Design the upper bar of a glazed cabinet door; 1,000 are needed a year. All positions are from the bar's axis and mid-length, seen from the front. It joins two 20 mm corner blocks whose faces are 264 mm apart and whose ribbed spigots are 16.5 mm square and 22 mm long. It holds the top edge of a 3.3 mm pane, the middle of the glass 5.25 mm in front and its edge 12.5 mm below, with at least 1.3 mm of silicone on both faces. On the back face, 10 mm behind the axis, an adhesive foam seal 7 mm wide runs from 2 to 9 mm above the axis. A small holder for a hygrometer weighing under 50 g hangs from the same face on two closed 3.2 mm blind rivets, 5 mm below the axis and 84.5 and 97.5 mm to the right.

Hardly any load acts here; the bar's job is to keep glass, foam and holder in their places. A 20 mm square tube with one glazing groove does it, extruded in 6063 and cut to 264 mm.

The groove lies along the front face. Two 1.5 mm lips, 10 mm long, stand 6.5 mm apart, so the glass gets 1.6 mm of silicone on each side and a lap of 7.5 mm. Their ends are mitred to meet the grooves of the door's uprights. The back face is left plain, which gives the foam an unbroken track.

The two rivet holes are 3.3 mm wide and pass through the back wall only. They lie below the axis and the foam above it, so the rivets don't cross the seal. The 16.4 mm bore presses on the spigots' ribs and needs no fasteners.

The part in FreeCAD (millimetres):

```python
"""Top bar. The origin is on its axis at mid-length; seen from the front, +z points right, +x down and +y to the back."""

import FreeCAD as App
import Part
from FreeCAD import Vector

WIDTH = 304
TUBE, LIP, EDGE_R = 20, 10, 0.5
WALL, LIP_T = 1.8, 1.5
GLASS = 3.3
BED = 1.6
GROOVE = GLASS + 2 * BED
BORE = TUBE - 2 * WALL
SPAN_X = WIDTH - 2 * TUBE
RIVET_HOLE = 3.3
FITTING_IN = LIP / 2  # the rivet holes, below the bar's axis
METER_X = 91
HOLDER_PITCH = 13


def profile_section(length):
    """Square tube with a glazing groove along its -y face."""
    section = Part.makeBox(TUBE, TUBE, length, Vector(-TUBE / 2, -TUBE / 2, -length / 2))
    lips = [
        Part.makeBox(LIP, LIP_T, length, Vector(TUBE / 2, y, -length / 2))
        for y in (-TUBE / 2, -TUBE / 2 + LIP_T + GROOVE)
    ]
    section = section.multiFuse(lips).removeSplitter()
    section = section.cut(Part.makeBox(BORE, BORE, length, Vector(-BORE / 2, -BORE / 2, -length / 2)))
    long_edges = [e for e in section.Edges if abs(e.Length - length) < 1e-6]
    return section.makeFillet(EDGE_R, long_edges)


TOP_BAR_HOLES = [Vector(FITTING_IN, TUBE / 2, METER_X + s * HOLDER_PITCH / 2) for s in (-1, 1)]
length = SPAN_X

bar = profile_section(length)

# mitres of the lips
for z in (length / 2, -length / 2):
    x = TUBE / 2 + LIP
    outline = Part.makePolygon([
        Vector(x - LIP, -TUBE, z),
        Vector(x, -TUBE, z - LIP),
        Vector(x + LIP, -TUBE, z),
        Vector(x, -TUBE, z + LIP),
        Vector(x - LIP, -TUBE, z),
    ])
    bar = bar.cut(Part.Face(outline).extrude(Vector(0, 2 * TUBE, 0)))

for at in TOP_BAR_HOLES:
    bar = bar.cut(Part.makeCylinder(RIVET_HOLE / 2, WALL + EDGE_R, at, Vector(0, -1, 0)))

result = bar
Part.show(result)
```
